A diffusion pump's boiler is surrounded by a round heat shield, open at the top. This part closes the space between boiler and shield, and sheds drips from the cold pipes above. Heights are from the shield's upper edge.

- Boiler tube: 76.1 mm outside, up to about 250 °C. The part stays on it and is slid on from below.
- Shield: 107 mm outside. It is taken off downwards for service, so nothing may join it to this part.
- An oil filler stands with its axis 68 mm from the pump's axis. It is 20 mm across up to −7.5 mm and narrows to 14.5 mm at −2.5 mm. Its 20 mm cap starts at height 0.
- No load but its own weight. It is in plain view.
- 400 a year.

A brim that overhangs the shield without touching it does both jobs: drips fall outside, and the shield drops away freely.

The skirt is spun from 1 mm 304L, then polished. Its 76.35 mm hole slides over the tube with 0.125 mm a side and is welded to it all round, from above. Tacks alone would leave that gap open: while the boiler is cold, water that drips onto the flat top would seep through it into the shield. The weld is run in short lengths on opposite sides, to keep the brim level.

The top is flat and lies 3 mm above the shield's edge. At radius 54 mm it turns down through a 6 mm bend and slopes out to radius 59.5 mm. The lip hangs about 4 mm below the shield's edge, and the closest gap between brim and shield is about 1.2 mm.

The filler limits the brim. At the lip's outer edge, 3.5 mm below the shield's edge, the narrowing filler is at radius 60.2 mm, which leaves 0.7 mm radially.

CAD program (OpenSCAD, mm):

```openscad
// Shield skirt. z = 0 is its flat top, 3 mm above the shield's upper edge.

$fn = 180;

WELD_PLAY = 0.25;  // across welded fits in raw tube, sheet and drilled holes
TUBE_D = 76.1;
TUBE_R = TUBE_D / 2;
SKIRT_T = 1;
SKIRT_KNEE = 54;
SKIRT_R = 59.5;
SKIRT_DROP = 6.5;
SKIRT_BLEND = 6;

SLOPE = atan2(SKIRT_DROP, SKIRT_R - SKIRT_KNEE);  // of the rim, below horizontal
BLEND_STEPS = 16;

// An arc about the centre of the knee's blend, from angle a to angle b.
function blend(radius, a, b) = [
    for (i = [0 : BLEND_STEPS])
        let (angle = a + (b - a) * i / BLEND_STEPS)
        [SKIRT_KNEE - SKIRT_BLEND * tan(SLOPE / 2) + radius * cos(angle),
         -SKIRT_BLEND + radius * sin(angle)]
];

// The skirt's section (r, z): along the outside, then back along the inside.
// The hole is drawn as cut; a weld all round, from above, closes its play on the tube.
module meridian() {
    polygon(concat(
        [[TUBE_R + WELD_PLAY / 2, 0]],
        blend(SKIRT_BLEND, 90, 90 - SLOPE),
        [[SKIRT_R, -SKIRT_DROP],
         [SKIRT_R - SKIRT_T * sin(SLOPE), -SKIRT_DROP - SKIRT_T * cos(SLOPE)]],
        blend(SKIRT_BLEND - SKIRT_T, 90 - SLOPE, 90),
        [[TUBE_R + WELD_PLAY / 2, -SKIRT_T]]
    ));
}

rotate_extrude() meridian();
```
